- Two struts, side by side and 120 mm apart, hold a satellite's navigation antenna out over the edge of the deck.
- Datum for each: the centre of its lower joint, on the top face of a 10 mm aluminium foot plate.
- Upper joint: the underside of a 10 mm aluminium disc parallel to the foot plate, 616 mm higher and 356 mm outward.
- Both joints are permanent.
- The pair carries 7 kg, centred 90 mm above the disc's underside, at 6 g toward the foot plate and 2 g sideways at once. Braces help, but do not count on them.
- Open space after launch.
- Yearly need: two.

The offsets give a lean of 30° and a length of 616 / cos 30° = 711 mm. Without the braces, each strut takes 206 N at 356 mm and 69 N at 706 mm, a moment of 122 N m at its foot.

A round tube of 40 × 2 mm has a section modulus of 2,160 mm³, so the stress is 56 MPa. 6061 keeps enough strength beside a weld for that. A solid bar of the same modulus would be 28 mm thick and weigh two and a half times as much.

Both ends are sawn at 30° and parallel to each other, so each lies flat on its plate and can be welded all round without gaps. Two saw cuts from stock tube and one drilled hole are the whole job; there are no bends. The hole is a vent: without it, with both ends welded shut, heated air can blow through the last of the weld, and what stays inside is still at about 1 bar in space. It is drilled before welding, 3 mm wide and through one wall, halfway along and a quarter turn round from the tips of the saw cuts, where bending hardly stresses the tube.

The part in CadQuery (millimetres):

```python
"""Outrigger. The origin is the centre of the lower joint; z runs up along the tube, 30 degrees outward from square to the foot plate."""

from math import cos, radians, tan
import cadquery as cq

THIN_WALL = 2
NAV_REACH = 616
NAV_LEAN = 30
STAY_D = 40
VENT_D = 3

length, lean = NAV_REACH / cos(radians(NAV_LEAN)), tan(radians(NAV_LEAN))
rise = STAY_D * lean

# side view between the two slanted ends
between_ends = (
    cq.Workplane("XZ")
    .polyline([(-STAY_D, -rise), (STAY_D, rise), (STAY_D, length + rise), (-STAY_D, length - rise)])
    .close()
    .extrude(STAY_D, both=True)
)
# vent, through one wall only
vent = cq.Workplane("XZ").center(0, length / 2).circle(VENT_D / 2).extrude(-STAY_D)

result = (
    cq.Workplane("XY", origin=(0, 0, -STAY_D))
    .circle(STAY_D / 2)
    .circle(STAY_D / 2 - THIN_WALL)
    .extrude(length + 2 * STAY_D)
    .intersect(between_ends)
    .cut(vent)
)
```
